One shaft links handwheel, motor drive and crank in a rotary microtome. Stations are in mm along it, to the right of the machine's middle plane; every bore is 15 mm, but the spacers' 15.5.

- 33.5 to 55.5: crank, pressed on, with a 5 x 5 x 16 key
- 60 to 69 and 84 to 93: 6002 bearings, with a loose spacer between their inner rings
- 93 to 97: loose spacer
- 97 to 113: belt pulley, keyway 5 mm
- 113 to 128: brake drum, keyway 5 mm
- 128 to 145: handwheel, driven by the drum and drawn on by a central M5 screw

The keyways of crank and drum must point the same way, since the wheel's latch marks the crank's top position. The carriage passes at station 32. Between crank and bearing the block leaves a 27 mm hole.

Worst load: the brake pushes up with 260 N at 120 while a hand pushes with 50 N at 219.5. The motor gives 3.6 N m. 300 a year.

Bending from the overhung brake and handle governs. At the outer bearing it is 260 × 31.5 + 50 × 131 = 14,740 N mm, or 14,740/331 = 45 MPa in a 15 mm shaft. Where the drive keyway begins, less moment meets a weaker section, with about 43 MPa. Alloy steel 42CrMo4 leaves ample margin for the notch there.

The shaft is turned from bar and its seats are ground. A 20 mm collar, 4.5 mm wide, separates the crank from the bearings. Everything on the right is drawn against it by one M5 screw in the shaft's end. The shaft stops at 143, 2 mm short of the end of the wheel's bore, so the screw clamps the stack and not the shaft.

The seats differ slightly: 15.03 mm for the pressed crank, 15.01 mm for the bearings, 14.98 mm beyond. The bearings so slip over the right end and begin to grip only at 93.

One 25 mm keyway serves both pulley and drum. It is milled in line with the crank's, which sets the wheel to the crank.

The part in OpenSCAD (millimetres):

```openscad
// Main shaft.

$fn = 96;

eps = 0.01;
PITCH = 0.8;  // M5, ISO 261 coarse
GRIP = 0.03;
SHAFT_D = 15;
CRANK_AT = [33.5, 55.5];
BLOCK_AT = [57, 93];
BEARINGS_AT = [60, 84];
SHAFT_END = 143;
COLLAR_R = 10;
KEYS = [[44.5, 16], [112.5, 25]];  // crank, drive; DIN 6885 5 x 5: middle, length

seat = (SHAFT_D + GRIP) / 2;     // r6
journal = (SHAFT_D + 0.01) / 2;  // m5
r = (SHAFT_D - 0.02) / 2;        // f6

// A hole from z = 0 down.
module drill(d, depth) {
    translate([0, 0, -depth])
        cylinder(d = d, h = depth + eps);
}

// A blind thread, with its core hole three pitches deeper.
module tap(d, depth) {
    drill(d, depth);
    drill(d - PITCH, depth + 3 * PITCH);
}

// A round-ended slot along x, from z = 0 down.
module slot(length, width, depth) {
    translate([0, 0, -depth])
        linear_extrude(depth)
            hull()
                for (side = [-1, 1])
                    translate([side * (length - width) / 2, 0])
                        circle(d = width);
}

difference() {
    // Half section (radius, z), revolved about z.
    rotate_extrude()
        polygon([
            [0, CRANK_AT[0]],
            [seat - 0.5, CRANK_AT[0]],
            [seat, CRANK_AT[0] + 1],
            [seat, CRANK_AT[1]],
            [COLLAR_R, CRANK_AT[1]],
            [COLLAR_R, BEARINGS_AT[0]],
            [journal, BEARINGS_AT[0]],
            [journal, BLOCK_AT[1]],
            [r, BLOCK_AT[1]],
            [r, SHAFT_END - 1],
            [r - 0.5, SHAFT_END],
            [0, SHAFT_END]
        ]);

    for (key = KEYS)
        translate([SHAFT_D / 2 + 1, 0, key[0]])
            rotate([0, 90, 0])
                slot(key[1], 5, 4);

    translate([0, 0, SHAFT_END])
        tap(5, 12);
}
```
